In a ball machine's tilting head, balls roll down a chute round the upper of two throwing wheels. This piece closes the chute's outer side and carries one pivot.
- Datum: pivot (0,0), x back, y up, head level, mm. Upper wheel's axis: (26,148); radii and angles below are about it.
- Pivot: shoulder screw with an M6 thread; about 470 N a shot.
- Chute floor, 1.2 steel, inner radius 136: 10 mm wide tabs at −63°, and 48 up the straight tail that starts at −3°.
- Roof, 1.9 steel, inner radius 63.5: 10 mm tabs at 10° and 75°. Both are welded here.
- Three M5 tie screws at radius 145: −64°, −24°, 4°.
- A key must reach four motor screws on a 38 mm circle round the wheel's axis.
- The head tilts up by 4 to 46°, from stop to stop. Clear a fixed floor 61 below the pivot, and a light beam fixed 136 behind and 198 above it. Under this plate, 76 and 192 behind the pivot, screw heads stand 2.2 high on that floor.
- 3,000 yearly.

Everything this plate does lies in one plane, so it is a flat laser cutting without a bend, in 3 mm S235 that can be welded to floor and roof. It is powder coated after welding, with the pivot hole and its nut plugged.

Four slots, 2.3 × 10.3 mm, locate the tabs, so the chute needs no welding fixture for its curve. The pivot hole is 6.1 mm, for a weld nut that takes the shoulder screw's thread.

The rear edge follows a 151 mm radius, which leaves 15 mm outside the floor's inner face for the tie screws. Part of it is cut straight at 142 mm from the wheel's axis; at 46° of tilt that flat lies level, about 3 mm above the fixed floor and 1 mm above the nearer screw head. The upper edge dips behind the roof and passes some 6 mm under the light beam at the lowest tilt. A 104 × 66 mm slot lets the key through to all four motor screws.

The part in CadQuery (millimetres):

```python
"""Cheek."""

import math
import cadquery as cq

THIN = 1.21
SHEET = 1.9
PLATE = 3.04
OVERTRAVEL = 1
ELEVATIONS = (5, 45)
WHEEL_D = 120
NIP = 46
LOWER = (26, -18)
UPPER = (LOWER[0], LOWER[1] + WHEEL_D + NIP)
FLOOR_R = 136
FLOOR_ANGLES = (-63, -3)
FLOOR_TAIL = 62
CHUTE_R = 151
TIE_R = 145
TIE_ANGLES = (-64, -24, 4)
CHUTE_FLAT = 142  # its back is cut away here, to clear the fixed floor at the highest tilt
SHIELD_R = 63.5
SHIELD_ANGLES = (10, 75)
TAB = 10
PIVOT_HOLE_D = 6.1


def polar(radius, angle, centre=(0, 0)):
    return centre[0] + radius * math.cos(math.radians(angle)), centre[1] + radius * math.sin(math.radians(angle))


TIES = [polar(TIE_R, a, UPPER) for a in TIE_ANGLES]
CLEAR = {3: 3.4, 4: 4.5, 5: 5.5, 6: 6.6, 8: 9}
TAIL_TAB = FLOOR_TAIL - 14  # along the tail, from the floor's heel


def about_upper(angle, out, along=0):
    return cq.Location((*UPPER, 0), (0, 0, 1), angle) * cq.Location((out, along, 0))


def tab_slots():
    """The slots that take the tabs of the roof and the chute floor; the floor's thinner tabs lie against the slots' outer sides."""
    tabs = [(SHIELD_R, SHEET, a, 0) for a in SHIELD_ANGLES] + [(FLOOR_R, THIN, FLOOR_ANGLES[0], 0), (FLOOR_R, THIN, FLOOR_ANGLES[1], TAIL_TAB)]
    return (
        cq.Workplane("XY")
        .pushPoints([about_upper(angle, radius + t - SHEET / 2, along) for radius, t, angle, along in tabs])
        .box(SHEET + 0.4, TAB + 0.3, PLATE, centered=(True, True, False))
    )


def chute_relief():
    return (
        cq.Workplane("XY")
        .pushPoints([about_upper(ELEVATIONS[1] + OVERTRAVEL - 90, CHUTE_FLAT)])
        .box(10, 110, PLATE, centered=(False, True, False))
    )


CHUTE_EDGE = [polar(CHUTE_R, a, UPPER) for a in (-68, -30, 8)]
TAIL_EDGE = [polar(FLOOR_TAIL, FLOOR_ANGLES[1] + 90, polar(FLOOR_R + out, FLOOR_ANGLES[1], UPPER)) for out in (5, -20)]
SHIELD_EDGE = [*TAIL_EDGE, polar(105, 30, UPPER), *(polar(76, a, UPPER) for a in (62, 90))]

cheek = (
    cq.Workplane("XY")
    .moveTo(-13, 0)
    .threePointArc(polar(13, 230), polar(13, 280))
    .lineTo(*CHUTE_EDGE[0])
    .threePointArc(CHUTE_EDGE[1], CHUTE_EDGE[2])
    .polyline([*SHIELD_EDGE, (-6, UPPER[1] + 20)], includeCurrent=True)
    .close()
    .extrude(PLATE)
    .cut(tab_slots())
    .cut(chute_relief())
    .pushPoints([(UPPER[0] + 16, UPPER[1] - 10)])
    .slot2D(104, 66, 90)
    .cutBlind(PLATE)
    .pushPoints([(0, 0)])
    .circle(PIVOT_HOLE_D / 2)
    .cutBlind(PLATE)
    .pushPoints(TIES)
    .circle(CLEAR[5] / 2)
    .cutBlind(PLATE)
)

result = cheek
```
